A steered wheel hangs from a spindle that turns in this housing. Datum: the underside of the plate above, z = 0, on the steering axis.
- Plate: 10 mm aluminium with an 80 mm bore and six 6.6 mm holes on a 95 mm circle.
- Bearings: two sealed angular contact, 40 × 68 × 15 mm. Their inner rings sit on the spindle from z = -35 to -20 and from -7 to +8. A spacer with a 60 mm collar lies between them. The outer rings must not creep.
- The spindle has a flange 66 mm across, up to z = -37. A gear case turns below z = -44.
- Load: 410 N upward, and 330 N sideways at the floor, 258 mm below z = 0.
- Dust and some floor water.
- 40 a year.

Everything here is round about one axis, and the two bearing seats must line up, so it is turned from 6061 bar and then drilled.

The side load acts 244 mm below the middle of the bearings: 330 × 0.244 = 81 N·m, or about 3 kN on the lower one across their 28 mm spacing. This load turns with the wheel and so runs round the outer rings, which are therefore pressed into 68 mm N7 seats. The press alone is not enough: the widest N7 bore, 67.991 mm, leaves the smallest normal ring, 67.987 mm, 4 µm of play, and aluminium outgrows the ring by another 8 µm for every 10 °C. Both outer rings are therefore also bonded in with retaining compound, which fills this play: at most about 20 µm at 40 °C. It goes thinly onto the degreased seats, clear of the bearings' seals, and the rings are pressed home before it sets. Between the seats a land of 61 mm bore and 13 mm length gives each ring a 3.5 mm shoulder and clears the spacer's collar.

The outside is 110 mm, with an 80 mm pilot that stands 8 mm up into the plate. Six M6 threads, 13 mm deep, keep 10.5 mm of metal to the bearing seat.

The lower end stops at z = -42, 2 mm above the gear case. Its 70 mm bore surrounds the spindle's flange with a 2 mm gap, which keeps coarse dirt from the bearing. Fine dust and splashes are left to the bearing's own seals.

The part in build123d (millimetres):

```python
"""Steering housing. Heights are above the floor: the underside of the plate, z = 0 in the brief, is at 258 here."""

import math
from build123d import *

LEAD_IN = 0.5  # chamfer at seats and shaft ends
PITCH = {3: 0.5, 4: 0.7, 5: 0.8, 6: 1, 8: 1.25, 10: 1.5}  # ISO 261 coarse threads
BEARINGS = {"6901": (12, 24, 6, 15.8), "6001": (12, 28, 8, 17.1), "6002": (15, 32, 9, 20.4), "7008": (40, 68, 15, 51)}  # bore, outside, width, over the inner ring
SLIP = 0.03  # comes off the pilot's diameter, so that it slides into the plate
PRESS = 0.02  # comes off the bearing seats' diameter, which is N7; the outer rings are also bonded in with retaining compound
HOUSING_D, HOUSING_LOW = 110, 216
HOUSING_PILOT, HOUSING_LAND, HOUSING_SCREW_R, STEER_BEARING_Z = 80, 61, 47.5, (223, 251)
HOUSING_TOP = STEER_BEARING_Z[1] + BEARINGS["7008"][2]
PLATE_LOW = 258


def sin(angle):
    return math.sin(math.radians(angle))


def cos(angle):
    return math.cos(math.radians(angle))


def polar(r, angle):
    return r * cos(angle), r * sin(angle)


def half_section(points):
    """A sketch of (radius, z) points, to revolve about Z."""
    with BuildSketch(Plane.XZ) as section:
        Polygon(*points, align=None)
    return section.sketch


def chamfered(points):
    """An outline whose corners (radius, z, chamfer) are cut off."""
    outline = []
    for before, (r, z, *cut), after in zip([points[-1], *points], points, [*points[1:], points[0]]):
        corner = Vector(r, z)
        ends = [corner + (Vector(p[:2]) - corner).normalized() * cut[0] for p in (before, after)] if cut else [corner]
        outline += [(end.X, end.Y) for end in ends]
    return outline


def turned(points):
    with BuildPart() as part:
        revolve(half_section(chamfered(points)), Axis.Z)
    return part.part


def tapped(d, deep):
    """The room of a blind thread below z = 0, with the tap drill's further depth, to cut away."""
    core, drilled = (d - PITCH[d]) / 2, deep + 2 * PITCH[d]
    return turned([(0, 0), (d / 2, 0), (d / 2, -deep), (core, -deep), (core, -drilled), (0, -drilled - core / math.tan(math.radians(70)))])


def spots(points, z=0):
    return [Pos(x, y, z) for x, y in points]


def circle(r, count, start=0):
    return [polar(r, start + k * 360 / count) for k in range(count)]


HOUSING_THREAD = (6, 13)
SPINDLE_D, STEER_BEARING_D, STEER_BEARING_W, _ = BEARINGS["7008"]
STEER_SEAT = STEER_BEARING_D - PRESS
HOUSING_SCREWS = circle(HOUSING_SCREW_R, 6, 30)
HOUSING_PROFILE = [
    (STEER_BEARING_D / 2 + 1, HOUSING_LOW, LEAD_IN), (HOUSING_D / 2, HOUSING_LOW, 2), (HOUSING_D / 2, PLATE_LOW, LEAD_IN), ((HOUSING_PILOT - SLIP) / 2, PLATE_LOW),
    ((HOUSING_PILOT - SLIP) / 2, HOUSING_TOP, LEAD_IN), (STEER_SEAT / 2, HOUSING_TOP, LEAD_IN), (STEER_SEAT / 2, STEER_BEARING_Z[1]),
    (HOUSING_LAND / 2, STEER_BEARING_Z[1]), (HOUSING_LAND / 2, STEER_BEARING_Z[0] + STEER_BEARING_W), (STEER_SEAT / 2, STEER_BEARING_Z[0] + STEER_BEARING_W),
    (STEER_SEAT / 2, STEER_BEARING_Z[0]), (STEER_BEARING_D / 2 + 1, STEER_BEARING_Z[0] - 1)]

with BuildPart() as housing:
    add(turned(HOUSING_PROFILE))
    with Locations(*spots(HOUSING_SCREWS, PLATE_LOW)):
        add(tapped(*HOUSING_THREAD), mode=Mode.SUBTRACT)

result = housing.part
```
